A wall printer rolls on two axles, one of them driven by a belt. Both wheels of an axle must turn together. One part number should serve both axles.

Positions from the axle's middle:
- 6003 bearings, bore 17 mm, from 203.6 to 213.6 mm on both sides; their housings end at 219.5 mm
- Wheel hubs, bore 17 mm, from 226 to 270 mm on both sides, each with a 5 x 5 x 20 mm key centred at 240 mm
- Belt pulley on the driven axle, bore 17.02 mm, pitch radius 35 mm, from 157.2 to 191.2 mm on one side, with the same key at its middle and the belt's centre line at 181.2 mm
- An M6 screw at each end clamps hubs, spacers, bearing rings and an inner tube into one stack; it reaches 12 mm inside the hub's outer face
- Load 250 N at each wheel, 250 mm from the middle; torque 12 N m
- 400 a year

Bearings want a tight seat, yet they must first pass over the wheel seats. The axle is therefore 17.01 mm in diameter out to 219.5 mm and 16.97 mm beyond, so bearings slide freely up to the last 16 mm and wheels come off by hand.

It is sawn from bright C45 bar. Ends are tapped M6, 14 mm deep, and countersunk at 60°, 8 mm wide, and keyways milled; then all seats are ground in one holding between centres, which keeps them concentric. It is blackened afterwards. Plain tapped holes would give the grinder's centres no seat, and a 538 mm shaft can't be ground at both ends in one holding without them. The countersinks are 2.6 mm deep; of the 11 mm that the screw reaches into the shaft, 8.4 mm stay in full thread.

Each end stops at 269 mm, 1 mm inside the hub's face, so the screw clamps the stack and not the shaft.

Three keyways, 5 mm wide and 3 mm deep, lie in one line. The idle axle carries an unused pulley keyway, the price of one part number. That keyway is the weakest section. The wheels bend it with 250 N x 41.4 mm = 10.4 N m. On the driven axle the belt pulls with at least 12 N m / 35 mm = 343 N, 27.4 mm from one bearing and 389.8 mm from the other; that adds 8.8 N m, roughly square to the first, and makes about 13.6 N m. On about 396 mm³ this gives 34 MPa before belt preload, the wheels' driving thrust, torque and notch effects, low for C45.

CAD program (build123d, mm):

```python
"""Axle."""

from build123d import *

X, Y, Z = Vector(1, 0, 0), Vector(0, 1, 0), Vector(0, 0, 1)
BOTH = (-1, 1)
CUT = Mode.SUBTRACT
PLATE_16 = 15.88
PITCH = {3: 0.5, 4: 0.7, 5: 0.8, 6: 1, 8: 1.25}
TAP_DRILL = {3: 2.5, 4: 3.3, 5: 4.2, 6: 5, 8: 6.8}
AXLE_BEARING = (17, 22.8, 35, 10)
PULLEY_L = 34
FOOT_THREAD = 14
GAUGE = 500
WHEEL_W = 48
WHEEL_IN = (GAUGE - WHEEL_W) / 2  # from the middle of the axle
SUPPORT_OUT = 219.5
BEARING_IN = SUPPORT_OUT - PLATE_16
AXLE_D = AXLE_BEARING[0]
AXLE_END = 269
AXLE_CHAMFER = 0.3
CENTRE_D = 8  # countersinks for the grinder's centres
WHEEL_SPACER = (17.5, 22, WHEEL_IN - BEARING_IN - AXLE_BEARING[3])
PULLEY_IN = BEARING_IN - WHEEL_SPACER[2] - PULLEY_L
KEY, KEY_L = (5, 3), 20  # DIN 6885: width, depth in the shaft
WHEEL_KEY_AT, PULLEY_KEY_AT = 240, PULLEY_IN + PULLEY_L / 2


def facing(at, out=Z, x=None):
    """A place whose z points along out."""
    return Location(Plane(Vector(at), x_dir=x or (Y if abs(out.X) > 0.9 else X), z_dir=out))


def boss(spots, out, d, height, mode=Mode.ADD):
    with Locations(*[facing(spot, out) for spot in spots]):
        Cylinder(d / 2, height, align=(Align.CENTER, Align.CENTER, Align.MIN), mode=mode)


def drill(spots, out, d, depth):
    """Holes into the face that looks along out; at a thread's major diameter they are tapped through."""
    boss(spots, -out, d, depth, CUT)


def tap(spots, out, m, depth):
    """Blind threads, drilled three pitches deeper."""
    drill(spots, out, m, depth)
    drill(spots, out, TAP_DRILL[m], depth + 3 * PITCH[m])


def outline(plane, corners):
    """A sketch through the corners (u, v) or (u, v, radius)."""
    with BuildSketch(plane) as sketch:
        Polygon(*[corner[:2] for corner in corners], align=None)
        for corner in corners:
            if len(corner) > 2 and corner[2]:
                fillet(sketch.vertices().sort_by_distance(corner[:2])[0], corner[2])
    return sketch.sketch


def slots(plane, spots, length, width, span, angle=0, mode=CUT):
    with BuildSketch(plane.offset(span[0])) as sketch:
        with Locations(*spots):
            SlotOverall(length, width, rotation=angle)
    extrude(sketch.sketch, span[1] - span[0], dir=plane.z_dir, mode=mode)


def turned(profile, mode=Mode.ADD):
    """The profile (radius, z) revolved about z."""
    revolve(outline(Plane.XZ, profile), Axis.Z, mode=mode)


def axle_profile():
    """The axle as (radius, z): k6 for the bearings, and a sliding fit for the wheels."""
    seats = [(AXLE_D - 0.03, AXLE_END), (AXLE_D - 0.03, SUPPORT_OUT + 1), (AXLE_D + 0.01, SUPPORT_OUT)]
    return [(d / 2, side * z) for side in BOTH for d, z in seats[::-side]]


def axle_keyways():
    return [-WHEEL_KEY_AT, PULLEY_KEY_AT, WHEEL_KEY_AT]


width, depth = KEY
with BuildPart() as part:
    turned([(0, -AXLE_END), *axle_profile(), (0, AXLE_END)])
    chamfer([part.edges().sort_by(Axis.Z)[k] for k in (0, -1)], AXLE_CHAMFER)
    slots(Plane.YZ, [(0, at) for at in axle_keyways()], KEY_L, width, (AXLE_D / 2 - depth, AXLE_D), 90)
    for side in BOTH:
        tap([Z * (side * AXLE_END)], Z * side, 6, FOOT_THREAD)
        with Locations(facing(Z * (side * AXLE_END), Z * -side)):  # 60 degrees, down to the thread's core
            Cone(CENTRE_D / 2, TAP_DRILL[6] / 2, (CENTRE_D - TAP_DRILL[6]) / 2 * 3 ** 0.5, align=(Align.CENTER, Align.CENTER, Align.MIN), mode=CUT)

result = part.part
```
